Design the arm of a 5-inch quadcopter: four per aircraft, 8,000 a year. Two of the four places mirror the other two, and pilots want to carry one spare that fits anywhere.

Take x along the arm from the frame's middle. The motor sits at x 110. It is up to 29 mm across, with M3 screws on circles of 16 to 19 mm and a 6 mm shaft end below. It lifts with 13 N, and its seat may bend 0.5 mm. In a crash the motor must not touch a wall first.

The root is clamped between two plates with 20 mm wide lobes that end at x 36.5. M3 screws pass through at (28.9, 1.1) and (10.6, -1.0), and a 5.7 mm screw head hangs at (21.5, -2.1). The neighbouring arms begin at lines through the middle, at +39.5 and -50.5 degrees. A speed controller, 45 x 15 mm, lies on top. A fit set from rack sheet comes before flying parts.

Stiffness sets the section. From the outer screw to the motor is 81 mm. In carbon-epoxy at 60 GPa, 20 x 4 mm bends 0.36 mm under 13 N, while 3 mm thick would bend 0.85. The fit set is routed from phenolic laminate of the same thickness, which is far less stiff and must not fly.

The root fills its quarter of the clamp. Its two flats butt on the neighbouring arms and set the heading, which 3.2 mm holes alone would leave loose. The screws lie about 1 mm either side of the axis, so in the mirrored places the same arm is turned over. Both faces are chamfered 0.5 mm for the same reason. A 6.5 mm well clears the hanging screw head.

At the motor the arm widens to 31 mm, with 25 mm radii at the neck. Four radial slots take every screw circle from 16 to 19 mm. The tip runs 26 mm past the motor's centre, 11.5 mm beyond its can.

The model, in CadQuery:

```python
"""Arm."""

import math
import cadquery as cq

ARM_T = 4
M3_HOLE = 3.2
ARM_CHAMFER = 0.5
ARM_ANGLE = 50.5
ARM_W = 20
MOTOR_AT = 110
PADDLE_R = 15.5
NECK_R = 25
TIP_REACH = 26
TIP_R = 4
SHAFT_HOLE = 7.5
MOTOR_PATTERN = (16, 19)  # 22xx and 23xx motor base: M3 screws 16 to 19 apart
MOTOR_SLOT_W = 3.1
ROOT_R = 3
WAIST_R = 8.5
CROTCH_R = 10
OUTER_SCREW = (17.5, 23)
INNER_SCREW = (7.5, 7.5)
STACK = 30.5  # flight controller pattern, 30.5 x 30.5, M3
STACK_WELL = 6.5  # in the arm: head and grommet stand free in it


def on_arm(point):
    """A place in the frame's first quarter, in the arm's own axes."""
    x, y = point
    a = math.radians(ARM_ANGLE)
    return (x * math.cos(a) + y * math.sin(a), y * math.cos(a) - x * math.sin(a))


def rims(plate):
    """The edges of a plate's two faces. They are eased wherever a hand, wire or strap can touch."""
    return plate.faces("|Z").edges()


# Ends of the root's two flats, and where its fillets run into the arm's sides
angle = math.radians(ARM_ANGLE)
waist = (ARM_W / 2 + WAIST_R) / math.cos(angle) - WAIST_R
crotch = (ARM_W / 2 + CROTCH_R) / math.sin(angle) - CROTCH_R
waist_x = (ARM_W / 2 + WAIST_R) * math.tan(angle)
crotch_x = (ARM_W / 2 + CROTCH_R) / math.tan(angle)

# The neck fillet touches the arm's side at neck_x and the paddle at neck
neck_dx = math.sqrt((PADDLE_R + NECK_R) ** 2 - (ARM_W / 2 + NECK_R) ** 2)
neck_x = MOTOR_AT - neck_dx
neck_scale = PADDLE_R / (PADDLE_R + NECK_R)
neck = (MOTOR_AT - neck_dx * neck_scale, (ARM_W / 2 + NECK_R) * neck_scale)

tip_x = MOTOR_AT + TIP_REACH - TIP_R
lean = math.asin((PADDLE_R - TIP_R) / (TIP_REACH - TIP_R))
flank = (math.sin(lean), math.cos(lean))
spear = [
    (MOTOR_AT + PADDLE_R * flank[0], PADDLE_R * flank[1]),
    (tip_x + TIP_R * flank[0], TIP_R * flank[1]),
]

arm = (
    cq.Workplane("XY")
    # The root is a quarter of the clamp; its two flats butt on the neighbours' and set the heading
    .moveTo(*on_arm((ROOT_R, 0)))
    .lineTo(*on_arm((crotch, 0)))
    .radiusArc((crotch_x, -ARM_W / 2), CROTCH_R)
    .lineTo(neck_x, -ARM_W / 2)
    .radiusArc((neck[0], -neck[1]), NECK_R)
    .radiusArc((spear[0][0], -spear[0][1]), -PADDLE_R)
    .lineTo(spear[1][0], -spear[1][1])
    .radiusArc(spear[1], -TIP_R)
    .lineTo(*spear[0])
    .radiusArc(neck, -PADDLE_R)
    .radiusArc((neck_x, ARM_W / 2), NECK_R)
    .lineTo(waist_x, ARM_W / 2)
    .radiusArc(on_arm((0, waist)), WAIST_R)
    .lineTo(*on_arm((0, ROOT_R)))
    .radiusArc(on_arm((ROOT_R, 0)), -ROOT_R)
    .close()
    .extrude(ARM_T)
)
arm = rims(arm).chamfer(ARM_CHAMFER)

arm = (
    arm.copyWorkplane(cq.Workplane("XY", origin=(MOTOR_AT, 0, 0)))
    .circle(SHAFT_HOLE / 2)
    .cutThruAll()
    .polarArray(sum(MOTOR_PATTERN) / 4, 45, 360, 4)
    .slot2D((MOTOR_PATTERN[1] - MOTOR_PATTERN[0]) / 2 + MOTOR_SLOT_W, MOTOR_SLOT_W)
    .cutThruAll()
)
arm = (
    arm.copyWorkplane(cq.Workplane("XY"))
    .pushPoints([on_arm(OUTER_SCREW), on_arm(INNER_SCREW)])
    .circle(M3_HOLE / 2)
    .cutThruAll()
    .pushPoints([on_arm((STACK / 2, STACK / 2))])
    .circle(STACK_WELL / 2)
    .cutThruAll()
)

result = arm
```
